The beam is the backbone of a tilting cradle in a welding positioner. Its datum is the point where the tilt axis crosses the table's spindle at right angles.

Along the tilt axis, a plate is welded to each end, 140 mm from the datum. The cradle's pivots carry it 187 mm out. Along the spindle, a bearing housing is welded in: its 100 mm tail passes through the beam, and its 120 mm head rests on a face 58.5 mm toward the table. A reducer plate, 236 x 100, is screwed to a seat 21 mm behind the datum with four M6 on 210 x 72. That seat must end up square to the bearings.

On the motor side, 60 mm from the spindle, an insulator takes four M6: 62 mm apart along the beam, at 0 and 40 mm toward the table.

Loads are 3.4 kN at the middle with the table flat, and 380 N m of twist toward one end. We need 400 a year, light enough to lift by hand.

Twist calls for a closed section, so the beam is a piece of 120 x 80 x 6 rectangular tube in S235, sawn to 280 mm. At 380 N m the wall carries only 380,000 / (2 x 114 x 74 x 6) = 3.8 MPa in shear.

The housing needs a 100.3 mm hole through both wide walls, and that is the weak section. Counting just the two 80 mm side walls, 3.4 kN over a 374 mm span gives 318 N m and 25 MPa. The welded housing adds to that.

The tube starts 0.5 mm proud at the back. Once everything is welded, a 240 mm seat is faced down to the 21 mm plane, which removes the distortion where the reducer plate sits. Its four M6 threads are cut then too, in the 5.5 mm of wall that remains. The insulator's M6 threads go straight into the motor-side wall, so no nuts are needed inside the closed tube.

The model, in CadQuery:

```python
"""Cradle beam."""

import cadquery as cq

WELD_PLAY = 0.15  # round a boss that is welded in
BEAM_H, BEAM_DEPTH, BEAM_WALL, BEAM_R, BEAM_X = 120, 80, 6, 9, 140
BEAM_BACK, BEAM_SKIM = -21, 0.5  # the reducer plate's seat, and how deep it is faced after welding
BEAM_FRONT = BEAM_BACK - BEAM_SKIM + BEAM_DEPTH
HOUSING_TAIL = 100
MOUNT_L = 236
MOUNT_SCREWS = (210, 72)
PAD_L = 70
PAD_FROM = -15
PAD_SCREWS = (62, 40)

BEAM_MID, SEAT_L = BEAM_FRONT - BEAM_DEPTH / 2, MOUNT_L + 4

bore = (
    cq.Workplane("XY", origin=(0, 0, BEAM_MID))
    .box(2 * BEAM_X, BEAM_H - 2 * BEAM_WALL, BEAM_DEPTH - 2 * BEAM_WALL)
    .edges("|X")
    .fillet(BEAM_R - BEAM_WALL)
)
tail_hole = cq.Workplane("XY").circle(HOUSING_TAIL / 2 + WELD_PLAY).extrude(BEAM_DEPTH, both=True)
# seat of the reducer plate
seat = cq.Workplane("XY", origin=(0, 0, BEAM_BACK)).rect(SEAT_L, BEAM_H).extrude(-BEAM_WALL)
mount_holes = (
    cq.Workplane("XY", origin=(0, 0, BEAM_BACK))
    .rarray(*MOUNT_SCREWS, 2, 2)
    .circle(6 / 2)
    .extrude(BEAM_WALL)
)
pad_holes = (
    cq.Workplane("XZ", origin=(0, BEAM_H / 2, PAD_FROM + PAD_L / 2))
    .rarray(*PAD_SCREWS, 2, 2)
    .circle(6 / 2)
    .extrude(BEAM_WALL)
)

beam = (
    cq.Workplane("XY", origin=(0, 0, BEAM_MID))
    .box(2 * BEAM_X, BEAM_H, BEAM_DEPTH)
    .edges("|X")
    .fillet(BEAM_R)
    .cut(bore)
    .cut(tail_hole)
    .cut(seat)
    .cut(mount_holes)
    .cut(pad_holes)
)

result = beam
```
